The rear of a plasma gun opens for service by sliding its 72 mm bore cap back over the conduit, while the conduit's gland and the lines in it must stay where they are; this part holds the gland, and 500 are needed a year. On the gun's axis, the gland has an M25 x 1.5 thread 7 mm long and a hexagon 33 mm across flats that seats on the gun's rear face, and four pillars with M3 threads end 6 mm inside that face, on a radius of 32 mm at 90° spacing. A slide or robot carries the gun indoors, so the 1.9 m conduit keeps tugging at the gland.

If the gland sat in the cap itself, every opening would pull on the lines. So it gets a plate of its own on the pillars, and the cap passes over it.

The plate is a disc of 71.8 mm, which leaves 0.1 mm all round in the cap's bore: enough to slide. It fills the 6 mm between the pillars' ends and the rear face, and gives the gland 6 / 1.5 = 4 turns of thread, less the chamfers.

The four 3.4 mm holes lie on the 32 mm radius. An M3 cap head, 5.5 mm across, then ends 1.1 mm inside the rim, and about 10 mm remain to the corners of the gland's hexagon. That is too little for a 33 mm open spanner, whose jaws reach some 18 mm past the flats, so the gland is tightened in the plate before this goes on the pillars. The holes let the plate shift 0.2 mm on its screws, more than the 0.1 mm round it, so the screws are tightened with the cap in place, which centres the plate.

It is turned, threaded and drilled from 6061, which takes a clean thread and bears the conduit's tugging better than a plastic disc. Edges are broken 0.4 mm, so that the cap doesn't catch. The surface is anodised, with the thread left bare.

The model, in CadQuery:

```python
"""Gland plate. Stays on the end shield when the gun is opened, so that no line is pulled."""

import cadquery as cq

PLAY = 0.2
GLAND_THREAD = 25
EDGE = 0.4
REAR_FLOOR = 6
CAP_BORE, PILLAR_R = 72, 32  # the gland's plate stands on four pillars, inside the rear cap
CLEAR = {3: 3.4, 4: 4.5, 5: 5.5}

plate = (
    cq.Workplane("XY")
    .circle((CAP_BORE - PLAY) / 2)
    .circle(GLAND_THREAD / 2)
    .extrude(REAR_FLOOR)
    .faces("|Z")
    .edges()
    .chamfer(EDGE)
    .faces(">Z")
    .workplane(origin=(0, 0, 0))
    .polarArray(PILLAR_R, 45, 360, 4)
    .hole(CLEAR[3])
)

result = plate
```
